This housing closes the right-hand pole of a 690 V rotary switch and holds its end mechanism. Datum: pole plane x = 0 and shaft axis; y forward, z up, mm.

- Terminals: 2.5 thick, centred on x = 0, located here and clamped by the next housing. That housing has sockets 9.1 × 7.4 deep round the studs.
- M4 studs at (10, 33.75) and (−10, −33.75), in 5.2 sleeves ending inside.
- Rotor: 28 diameter to x = 13.35, then 26. Two opposite 30° stop lugs, radius 17, x = 16.25 to 21.25, turn 90°, centred on vertical. Cam radius 17 to x = 29.05.
- Sliders 14 × 7.2 above and below; 10 mm springs end at z = ±37.5, 123 N each.
- Bracket: 75 high, inner face x = 29.25.
- Arc chutes, 26.2 wide, enter front-top and rear-bottom. Each is held by a spring clip, whose humps, 3 in radius, snap into the mouth's roof at (−0.57, 25.34) and (0.57, −25.34).

Stop torque is 20 N m. Blades must be visible. 50,000 a year.

The part insulates, sits beside an arc and takes 20 N m, so I use glass-filled polyester BMC, compression moulded along the shaft. Everything but the terminal seats drafts away from the web at x = 18.75, where the outline is 35 × 80 mm.

Terminal seats are 2.35 mm deep, leaving 0.15 mm of copper proud for the clamp. Spigots 8.8 mm across and 7 mm long carry the stud bores over the seam. In the outer wall the holes shrink to 4.3 mm, which shuts the sleeves in and places the bracket.

The cam recess is 8.2 mm deep, with narrower guides for sliders and springs. The stop shoulders stand 60° either side of vertical, where the housing still has wall behind them. Each bears 660 N on 3.8 × 4.8 mm, about 36 MPa. A lip 1.25 mm deep surrounds the bracket on three sides. A 12 mm window shows the blades.

CAD program (build123d, mm):

```python
"""Right housing. The program's x, y and z are the brief's y, z and x: forward, up and outward along the shaft. The origin is the same."""

from math import radians, tan
from build123d import *

PITCH, SPAN, TRAVEL = 37.5, 117, 90  # between poles, over the terminals, from on to off
SIDES = (1, -1)
DRAFT, FIT, PLAY = 0.6, 0.1, 0.2  # degrees; a side, at rest and running
HOUSING_L, HOUSING_D, HOUSING_H, HOUSING_R = 136, 35, 80, 2.5
WALL, SADDLE_R, BORE_DRAFT = 3, 17, 1
WINDOW_W, WINDOW_H, WINDOW_R, MOUTH_W = 12, 55, 0.8, 26.8
BAR_FRONT, BAR_R = 16.5, 4  # the rounded bar over each chute's mouth
BAR_H = (HOUSING_H - WINDOW_H) / 2
BAR_Z = (HOUSING_H - BAR_H) / 2
BAR_POCKET, BAR_POCKET_Y, BAR_POCKET_DEPTH = (9, 5.5, 1.5), -2, 16
SPIGOT_D, SOCKET_D, SPIGOT_L = 8.8, 9.1, 7  # they carry each stud's bore across the seam
RECESS_R, RECESS_W, END_POCKET, END_POCKET_AT = 17.6, 31.2, (5, 10, 1.5), (24.5, 46)  # for the cams
BRACKET_X, BRACKET_T, BRACKET_H, BRACKET_FRONT, BRACKET_R = 66.75, 1.5, 75, 15.6, 2.5
STUD_Y = 10
STUD_Z = BAR_Z
STUD_HOLE = 4.3
STUDS = [(STUD_Y, STUD_Z), (-STUD_Y, -STUD_Z)]
SLEEVE_HOLE = 5.4
TERMINAL_W, TERMINAL_T, TERMINAL_IN, TERMINAL_R = 15, 2.5, 17, 1.25
NOSE, NOSE_HEEL = [(11, 20.5), (12, 26)], 1  # the blades' tips leave it last, and it leads the arc to the plates
KEY_R, EAR_L, EAR_W = 5.2, 5, 5  # a notch round the stud's boss and an ear opposite take the lug's torque and pull
NIP = 0.15  # the terminals stand proud of their seats, so that the studs clamp them
ROTOR_R = 14
JOURNAL_R = 13
DOG_L = 5
BARREL_L, END_FLOAT = 26.7, 0.2  # each carrier centres itself on its terminals, between two ledges
CROSS_D = 22
CAM_X = 1.5 * PITCH + DOG_L / 2
CAM_T = BRACKET_X - PLAY - CAM_X
STOP_R = 17
STOP_ANGLE = 30
SLIDER_W = 14
SLIDER_T = 7.2
SLIDER_L = 13.5
SLIDER_Z, SLIDER_RANGE = 13.3, (-2.1, 3.6)  # its tip when on, and its travel from there
SPRING_D = 10
SPRING_END = 37.5
PLATE_T = 1
PLATE_OUT = 39
PLATE_ANGLES = (54, 48, 42, 36, 30)
CLIP_T = 0.6
CLIP_R = 2.4
CLIP_FORM = [17.8, (112, CLIP_R), 10.6, (-85, CLIP_R), 2]
FROM_Y = (Align.CENTER, Align.MIN)


def centre_line(form, t):
    """The middle of a bent strip, whose first flat lies on the x axis."""
    with BuildLine() as path:
        last = Line((0, t / 2), (form[0], t / 2))
        for (angle, radius), flat in zip(form[1::2], form[2::2]):
            bend = JernArc(last @ 1, last % 1, radius + t / 2, angle)
            last = Line(bend @ 1, bend @ 1 + (bend % 1) * flat)
    return path.wire()


def plate_place(angle):
    """A splitter plate's middle plane, its horns toward the shaft."""
    return Rot(X=angle) * Pos(Y=PLATE_OUT) * Rot(Z=180)


CLIP_PLACE = plate_place(PLATE_ANGLES[0]) * Pos(Z=PLATE_T / 2)


def saddle():
    """The bearing ring and its ramp, on which a chute sits."""
    with BuildSketch() as ring:
        Circle(SADDLE_R)
        Rectangle(SADDLE_R, SADDLE_R, rotation=-45, align=Align.MIN)
    return ring.sketch


def terminal_outline():
    with BuildSketch() as outline:
        half = TERMINAL_W / 2
        Polygon((-half, TERMINAL_IN), (NOSE_HEEL, TERMINAL_IN), *NOSE, (half, NOSE[1][1]), (half, SPAN / 2), (-half, SPAN / 2), align=None)
        with Locations((-half, BAR_Z)):
            Rectangle(2 * EAR_L, EAR_W)
        with Locations(STUDS[0]):
            Circle(KEY_R, mode=Mode.SUBTRACT)
        fillet(outline.vertices(), TERMINAL_R)
    return outline.sketch


def sectors(angle, radius, hub):
    """Two opposite sectors on a round hub: the stop lugs, or the room that they sweep."""
    with BuildSketch() as pair:
        with PolarLocations(0, 2):
            Polygon((0, 0), *[(side * radius * tan(radians(angle / 2)), radius) for side in SIDES], align=None)
        Circle(hub)
        Circle(radius, mode=Mode.INTERSECT)
    return pair.sketch


def stop_room():
    """What the stop lugs sweep in an end housing."""
    return extrude(Pos(Z=CAM_X - PITCH) * sectors(TRAVEL + STOP_ANGLE, STOP_R + 2 * PLAY, CROSS_D / 2), -DOG_L - PLAY, taper=DRAFT)


def half_chamber(seated):
    """Half a pole's room, from the pole's middle (z = 0) to the web. One half seats the terminals, the other clamps them."""
    seam = Plane.XY.offset(NIP - TERMINAL_T / 2 if seated else TERMINAL_T / 2)
    mouth_floor = Plane.XY.offset(MOUTH_W / 2)
    start = seam.origin.Z
    length = PITCH / 2 - start
    hump = (CLIP_PLACE * (Plane.YZ * centre_line(CLIP_FORM, CLIP_T))).edges().filter_by(GeomType.CIRCLE).sort_by(Axis.Z)[-1].arc_center
    seat, terminal = saddle(), terminal_outline()
    with BuildPart() as half:
        with BuildSketch(Plane.XY.offset(PITCH / 2)):
            RectangleRounded(HOUSING_D, HOUSING_H, HOUSING_R)
        extrude(amount=-length, taper=DRAFT)
        flare = length * tan(radians(BORE_DRAFT))
        with BuildSketch(seam):  # the journal's bore, narrowest in the web
            Circle(JOURNAL_R + PLAY + flare)
        extrude(amount=length, taper=BORE_DRAFT, mode=Mode.SUBTRACT)
        with BuildSketch(seam):  # the barrel's room, down to its ledge
            Circle(ROTOR_R + PLAY + flare)
        extrude(amount=BARREL_L / 2 + END_FLOAT - start, taper=BORE_DRAFT, mode=Mode.SUBTRACT)
        with BuildSketch(mode=Mode.PRIVATE) as mouth:  # contact room, chute's mouth and the groove for its clip
            with Locations((WALL - HOUSING_D / 2, 0)):
                Rectangle(HOUSING_D, WINDOW_H / 2, align=Align.MIN)
            with Locations((BAR_FRONT - BAR_R, 0)):
                Rectangle(2 * BAR_R, HOUSING_H, align=Align.MIN)
            with Locations((BAR_FRONT - BAR_H, WINDOW_H / 2)):
                RectangleRounded(BAR_H, BAR_H + PLAY, BAR_R, align=Align.MIN, mode=Mode.SUBTRACT)
            with Locations((hump.Y, hump.Z)):
                Circle(CLIP_R + CLIP_T)
            add(seat, mode=Mode.SUBTRACT)
        with BuildSketch(mouth_floor):
            with PolarLocations(0, 2):
                add(mouth.sketch)
        extrude(amount=-PITCH / 2, taper=-DRAFT, mode=Mode.SUBTRACT)
        with BuildSketch(Plane.YZ) as window:
            with Locations((0, start)):
                Trapezoid(WINDOW_H + 3 * PLAY, WINDOW_W / 2 - start, 90 - DRAFT, align=FROM_Y)
            fillet(window.vertices().group_by(Axis.Y)[-1], WINDOW_R)
        extrude(amount=HOUSING_D, both=True, mode=Mode.SUBTRACT)
        with BuildSketch(seam):
            with Locations((BAR_POCKET_Y, BAR_Z), (-BAR_POCKET_Y, -BAR_Z)):
                RectangleRounded(*BAR_POCKET)
        extrude(amount=BAR_POCKET_DEPTH - start, taper=DRAFT, mode=Mode.SUBTRACT)
        if seated:
            with BuildSketch(seam):
                with PolarLocations(0, 2):
                    add(terminal)
                offset(amount=FIT)
            extrude(amount=TERMINAL_T - NIP, mode=Mode.SUBTRACT)
        with BuildSketch(seam):
            with Locations(*STUDS):
                Circle((SPIGOT_D if seated else SOCKET_D) / 2)
        if seated:
            extrude(amount=-SPIGOT_L, taper=DRAFT)
        else:
            extrude(amount=SPIGOT_L + 2 * PLAY, taper=DRAFT, mode=Mode.SUBTRACT)
        with BuildSketch(Plane.XY.offset(PITCH / 2)):
            with Locations(*STUDS):
                Circle(SLEEVE_HOLE / 2)
        extrude(amount=-PITCH, taper=-DRAFT, mode=Mode.SUBTRACT)
    return half.part


seated = True

web, face = Plane.XY.offset(PITCH / 2), Plane.XY.offset(BRACKET_X - PITCH)
chamber, room = half_chamber(seated), stop_room()
with BuildPart() as end:
    add(chamber)
    with BuildSketch(web):
        RectangleRounded(HOUSING_D, HOUSING_H, HOUSING_R)
    extrude(amount=HOUSING_L / 2 - 1.5 * PITCH, taper=DRAFT)
    with BuildSketch(web):  # the close stud holes place the bracket and shut the sleeves in
        Circle(JOURNAL_R + PLAY)
        with GridLocations(2 * STUD_Y, 2 * STUD_Z, 2, 2):
            Circle(STUD_HOLE / 2)
    extrude(amount=PITCH / 2, taper=-DRAFT, mode=Mode.SUBTRACT)
    with BuildSketch(face):
        with Locations((BRACKET_FRONT + PLAY, 0)):
            RectangleRounded(2 * HOUSING_D, BRACKET_H + 2 * PLAY, BRACKET_R, align=(Align.MAX, Align.CENTER))
    extrude(amount=BRACKET_T, taper=-DRAFT, mode=Mode.SUBTRACT)
    with BuildSketch(face.offset(-CAM_T - 2 * PLAY)):
        Circle(RECESS_R)
        Rectangle(RECESS_W, HOUSING_H, mode=Mode.INTERSECT)
        with GridLocations(*END_POCKET_AT, 2, 2):
            RectangleRounded(*END_POCKET)
    extrude(amount=CAM_T + 2 * PLAY, taper=-DRAFT, mode=Mode.SUBTRACT)
    with BuildSketch(face.offset(-SLIDER_T - 2 * PLAY)):  # the sliders' guide keeps them off the dogs
        Rectangle(SLIDER_W + 2 * PLAY, 2 * (SLIDER_Z + SLIDER_L + SLIDER_RANGE[1] + 2 * PLAY))
    extrude(amount=CAM_T, taper=-DRAFT, mode=Mode.SUBTRACT)
    with BuildSketch(face.offset(-SPRING_D - 2 * PLAY)):
        Rectangle(SPRING_D + 2 * PLAY, 2 * SPRING_END)
    extrude(amount=SPRING_D + 2 * PLAY, taper=-DRAFT, mode=Mode.SUBTRACT)
    add(room, mode=Mode.SUBTRACT)

result = end.part
```
